We need the small gear that turns a welding positioner's table. It drives a ring gear of 102 teeth, module 5, 20° pressure angle and 40 mm face, at a centre distance of 297.5 mm. One per machine, 120 a year.

The datum is the top of the bearing beneath it, a 6207 whose inner ring is about 46.8 mm across outside. The fixed tube round that bearing is 100 mm across and ends at the same level. The ring gear's teeth lie from 8 to 48 mm above. The shaft is 30 mm, with an 8 × 7 × 40 mm key, and its circlip sits 49.1 mm above the datum. A cover lies at 55 mm.

Rated torque is 200 N m, with peaks of 333 N m, both ways. It turns at no more than about 5 rpm, greased, and should outlast the ring gear.

The centre distance fixes the teeth: 2 × 297.5 / 5 − 102 = 17, about the fewest that a standard 20° hob cuts without undercut.

At 200 N m the tooth force is 200 / 0.0425 = 4.7 kN. On a 40 mm face that gives about 78 MPa at the root, and 130 MPa at the peak. Each pinion tooth meshes six times as often as a ring tooth, so I choose 42CrMo4, hobbed, hardened and ground.

A hub 46 mm across and 6 mm high stands on the bearing's inner ring alone, and lifts the 95 mm teeth clear of the fixed tube. The teeth are 43 mm wide and overlap the ring by 2 mm below and 1 mm above. The total length of 49 mm fills the space to the circlip. Above the broached keyway 18 mm of metal remains to the tooth root.

CAD program (CadQuery, mm):

```python
"""Turn pinion."""

import math
import cadquery as cq

SIDES = (-1, 1)  # left, right
LEAD_IN = 0.5
TURN_PINION = (5, 17, 0.2)  # module, teeth, backlash
TURN_SHAFT_D = 30
TURN_KEY = (8, 7, 40)
TURN_KEY_DEPTH = 3.3  # in hub, DIN 6885
TURN_PINION_L = 49
HUB_D, HUB_L = 46, 6


def polar(radius, angle):
    return radius * math.cos(math.radians(angle)), radius * math.sin(math.radians(angle))


def toothed(gear):
    """Involute teeth of 20 degrees, with the root fillets that a hob leaves; the first lies on +x."""
    module, teeth, backlash = gear
    pitch, step, pressure = module * teeth / 2, 360 / teeth, math.radians(20)
    base, tip, root = pitch * math.cos(pressure), tip_radius(gear), pitch - 1.25 * module
    involute = lambda r: math.degrees(math.tan(a := math.acos(min(1, base / r))) - a)
    half = lambda r: math.degrees((math.pi * module / 2 - backlash) / (2 * pitch)) + involute(pitch) - involute(r)
    corner = 0.2 * module
    deep = pitch - root - corner
    aside = math.pi * module / 4 + backlash / 2 - deep * math.tan(pressure) - corner / math.cos(pressure)
    hollow = []
    for normal in map(math.radians, (90, 70, 50, 35, 26, 20)):
        x, y = pitch - deep - corner * math.sin(normal), deep / math.tan(normal) + corner * math.cos(normal)
        hollow.append((math.hypot(x, y), step / 2 - math.degrees(math.atan2(y, x) - (deep / math.tan(normal) - aside) / pitch)))
    flank = [(r, half(r)) for r in (hollow[-1][0] + (tip - hollow[-1][0]) * f for f in (0, 0.1, 0.3, 0.6, 1))]
    hollow[-1] = flank[0]
    wheel = cq.Workplane("XY").moveTo(*polar(root, -hollow[0][1]))
    for mid in (k * step for k in range(teeth)):
        (hollow_1, flank_1), (hollow_2, flank_2) = (
            [[polar(r, mid + s * a) for r, a in curve] for curve in (hollow, flank)] for s in SIDES
        )
        wheel = (
            wheel.spline(hollow_1[1:], includeCurrent=True)
            .spline(flank_1[1:], includeCurrent=True)
            .threePointArc(polar(tip, mid), flank_2[-1])
            .spline(flank_2[-2::-1], includeCurrent=True)
            .spline(hollow_2[-2::-1], includeCurrent=True)
            .threePointArc(polar(root, mid + step / 2), polar(root, mid + step - hollow[0][1]))
        )
    return wheel.close()


def tip_radius(gear):
    module, teeth, _ = gear
    return module * (teeth / 2 + 1)


bore, hub, tip = TURN_SHAFT_D / 2, HUB_D / 2, tip_radius(TURN_PINION)

# half section, with a lead-in at each edge that stands out
blank = (
    cq.Workplane("XZ")
    .polyline(
        [
            (hub - LEAD_IN, 0),
            (hub, LEAD_IN),
            (hub, HUB_L),
            (tip - LEAD_IN, HUB_L),
            (tip, HUB_L + LEAD_IN),
            (tip, TURN_PINION_L - LEAD_IN),
            (tip - LEAD_IN, TURN_PINION_L),
            (bore + LEAD_IN, TURN_PINION_L),
            (bore, TURN_PINION_L - LEAD_IN),
            (bore, LEAD_IN),
            (bore + LEAD_IN, 0),
        ]
    )
    .close()
    .revolve(360, (0, 0), (0, 1))
)

keyway = cq.Workplane("XY").box(bore + TURN_KEY_DEPTH, TURN_KEY[0], TURN_PINION_L, centered=(False, True, False))

result = blank.intersect(toothed(TURN_PINION).extrude(TURN_PINION_L)).cut(keyway)
```
